A knob on an electron microscope selects one of several tiny holes and clicks once a turn. This finger ring carries the click. When the ring itself is turned, the knob must go with it, to centre the hole finely.

Heights are from the shoulder of the fixed barrel:
- The barrel is Ø32 up to 0, then has a Ø27.5 nose up to 6. A groove Ø24.2 at height 3 holds a 24 × 2 O-ring.
- The knob's hub, Ø17.6, runs through the ring; its Ø36 grip begins at 14.
- At height 10 the hub has one dimple for a bought M4 × 9 ball plunger, 4 to 10 N.
- The ring stays put while the knob clicks past, yet turns by finger.
- Dry laboratory, handled daily; 60 a year.

The ring needs friction on the barrel and freedom round the knob. Its Ø27.56 recess, 6.15 deep, runs over the nose and squeezes the O-ring from 2 to 1.68, or 16%. That drag has to exceed the click's, which I will test with the strongest plunger. The Ø18 bore clears the hub by 0.2 all round.

Above the recess the wall is 9 thick, from radius 9 to 18. It takes the M4 × 9 plunger in a radial thread at height 10, level with the dimple. The ring is 13.85 long, so 0.15 of end play remains between barrel and grip.

Outside it starts at Ø32, flush with the barrel, and steps up to Ø36 to match the grip. I turn it from 303, which cuts cleanly and holds a thread, and have it polished and chromed. The edges that fingers meet have 0.6 chamfers.

CAD program (OpenSCAD, mm):

```openscad
// Fine ring.

$fn = 96;

barrel_nose_d = 27.5;
barrel_nose_l = 6;
fine_ring_l = 14;
click_z = 10;
click_r = 8.8;
eps = 0.01;

// carries the click: turned against its O-ring, it takes the knob along and centres the chosen hole finely
module fine_ring() {
    bore_r = click_r + 0.2;
    nose_r = (barrel_nose_d + 0.06) / 2;
    nose_top = barrel_nose_l + 0.2;
    bottom = 0.05;
    top = fine_ring_l - 0.1;
    c = 0.6;  // chamfer

    difference() {
        rotate_extrude()
            polygon([
                [nose_r + c, bottom],
                [16, bottom],
                [16, 4],
                [18 - c, 4],
                [18, 4 + c],
                [18, top - c],
                [18 - c, top],
                [bore_r, top],
                [bore_r, nose_top],
                [nose_r, nose_top],
                [nose_r, bottom + c]
            ]);
        translate([0, 0, click_z])
            rotate([90, 0, 0])
                cylinder(d = 4, h = 18 + eps);
    }
}

fine_ring();
```
